Pressing one button should free the camera from its head; letting go should hold it without play. This part is button and latch in one. Origin: the camera screw's axis, at the floor plate; the user presses toward +Y.

The screw comes down from above. Its head is 11 mm wide, ends 0.5 mm over the plate and has its upper edge at 7.75 mm. From there its back rises at 10 degrees to a 5 mm neck, which ends at 10.4 mm.

The part slides in a way 15.8 mm wide with its ceiling at 10.1 mm. At the back, up to Y 11.3, the way widens to 19 mm over a length of 5 mm. A spring, 7 mm thick, pushes at Y 9, 3.6 mm above the plate, with 9 N. The front window in the head's cap is 19.4 mm wide at the plate and 11 mm high, with sides leaning in 10 degrees, and reaches back to Y -10.3. A raised frame round it has a radius of 18.8 mm at the plate and 18.4 mm above the window. The barrel's radius is 18 mm.

The stroke is 2.3 mm, plus 1 mm forward for wear. The camera can pull up with 60 N. Make 4,000 a year.

The latch must hold 60 N although its spring gives only 9 N, so it has to wedge. Round its eye the roof slopes at 10 degrees, like the back of the screw's head. The spring drives it toward the neck and so draws the screw down; friction then keeps it from being forced back.

The eye is 11.8 mm wide and sits 2.3 mm forward of the screw. Pressed in, it lines up and the 11 mm head passes; released, its rear edge covers the head by 1.9 mm. A countersink on top leads the screw in. The room under the roof is longer than the head, so the latch can move 1 mm further forward as it wears.

The slide is 15.4 mm wide, 0.2 mm free on each side. Ears 18.4 mm wide at its back limit the travel.

The button's face stands at a radius of 20.4 mm at its foot and, after eight small steps for grip, 19.5 mm at its top. That is 1.6 and 1.1 mm proud of the frame round it. Fully pressed, it lies 0.7 to 1.2 mm inside the frame, where a fingertip still reaches it. Glass-filled nylon, injection moulded, makes all this in one piece.

CAD program (FreeCAD, mm):

```python
"""Catch. Pushed in, its eye comes in line with the camera screw's head and lets it go.

Z = 0 lies 22.5 below the floor plate's top, which is at SEAM.
"""

import math
import FreeCAD as App
import Part
from FreeCAD import Vector

BARREL_R = 18
SEAM = 22.5
CATCH_BUTTON, CATCH_FACE_R, CATCH_ARCH_R, CATCH_CROWN, CATCH_RIBS, CATCH_RIB_STEP = 19, 20.4, 24, 33.3, 8, 0.12
CATCH_W, CATCH_TOP, CATCH_Y, CATCH_PLAY, CATCH_EARS, CATCH_EAR_T = 15.4, 32.6, (-13, 9), 0.2, 18.4, 1.7
CATCH_EYE, CATCH_STROKE, CATCH_SPARE = 11.8, 2.3, 1  # the spare travel takes up tolerances and wear
LATCH_D = 11
LATCH_HOOK = 30.25
LATCH_RAMP = math.tan(math.radians(10))  # locks itself


def turned(points):
    """Revolves an outline of (radius, height) about Z."""
    corners = [Vector(r, 0, z) for r, z in points]
    face = Part.Face(Part.makePolygon(corners + corners[:1]))
    return face.revolve(Vector(0, 0, 0), Vector(0, 0, 1), 360)


def rounded(x, y, radius, z):
    """A rectangle at height z with its corner arcs centred on (+-x, +-y)."""
    arcs = [
        Part.makeCircle(radius, Vector(cx, cy, z), Vector(0, 0, 1), angle, angle + 90)
        for cx, cy, angle in ((x, y, 0), (-x, y, 90), (-x, -y, 180), (x, -y, 270))
    ]
    edges = []
    for i, arc in enumerate(arcs):
        edges.append(Part.makeLine(arcs[i - 1].Vertexes[-1].Point, arc.Vertexes[0].Point))
        edges.append(arc)
    return Part.Wire(edges)


def pad(y, size, z0, z1, taper):
    """A pad of size (length, width, corner radius) at z0, which narrows toward z1 by the taper."""
    length, width, radius = size
    high = z1 - z0
    lean = high * math.tan(math.radians(taper))
    if radius:
        cx, cy = length / 2 - radius, width / 2 - radius
        solid = Part.makeLoft([rounded(cx, cy, radius, 0), rounded(cx, cy, radius - lean, high)], True, True)
    else:
        l, w = length / 2, width / 2
        solid = Part.makeWedge(-l, 0, -w, -w + lean, -l + lean, l, high, w, w - lean, l - lean)
        solid.rotate(Vector(0, 0, 0), Vector(1, 0, 0), 90)
    solid.translate(Vector(0, y, z0))
    return solid


def button_section():
    """The release button's trapezoid at its back."""
    lean = math.radians(0.6)
    bottom, top = -1, CATCH_CROWN - SEAM
    wide = (CATCH_BUTTON + 0.4) / 2
    narrow = wide - (top - bottom) / math.tan(math.radians(80))
    corners = [
        Vector(x, CATCH_Y[0] - h * math.sin(lean), SEAM + h * math.cos(lean))
        for x, h in ((-wide, bottom), (wide, bottom), (narrow, top), (-narrow, top))
    ]
    return Part.Face(Part.makePolygon(corners + corners[:1]))


def on_hook(r):
    """The cone on the back of the camera screw's head."""
    return (r, LATCH_HOOK + (LATCH_D / 2 - r) * LATCH_RAMP)


(front, back), low, eye = CATCH_Y, SEAM + CATCH_PLAY, Vector(0, -CATCH_STROKE, 0)
rise, reach = (CATCH_CROWN - low) / CATCH_RIBS, LATCH_D / 2 + CATCH_SPARE + 0.2
grip = [(CATCH_FACE_R - k * CATCH_RIB_STEP - up * 0.03, low + (k + up) * rise) for k in range(CATCH_RIBS) for up in (0, 1)]

# its roof is the ramp round the eye
room = turned([(0, SEAM), (BARREL_R, SEAM), (BARREL_R, on_hook(reach)[1]), (reach + CATCH_STROKE, on_hook(reach)[1]), (0, on_hook(-CATCH_STROKE)[1])])
room = room.common(pad(-2.5, (CATCH_W - 3, 24, 1), SEAM, CATCH_TOP, 0.6))

catch = button_section().extrude(Vector(0, -BARREL_R, 0))
catch = catch.common(turned([(0, low), *grip, (0, CATCH_CROWN)]))
catch = catch.common(Part.makeCylinder(CATCH_ARCH_R, 2 * BARREL_R, Vector(0, 0, CATCH_CROWN - CATCH_ARCH_R - 0.05), Vector(0, -1, 0)))
catch = catch.multiFuse([
    pad((front + back - 0.5) / 2, (CATCH_W, back - front + 0.5, 0), low, CATCH_TOP, 0.6),
    pad(back - CATCH_EAR_T / 2, (CATCH_EARS, CATCH_EAR_T, 0), low, CATCH_TOP, 0.6),
]).removeSplitter()
catch = catch.cut(room.translated(eye))
catch = catch.cut(Part.makeCylinder(CATCH_EYE / 2, CATCH_TOP - LATCH_HOOK, eye + Vector(0, 0, LATCH_HOOK)))
rim = (CATCH_EYE + 0.8) / 2
catch = catch.cut(Part.makeCone(rim - math.tan(math.radians(27)), rim, 1, eye + Vector(0, 0, CATCH_TOP - 1)))

result = catch.removeSplitter()
Part.show(result)
```
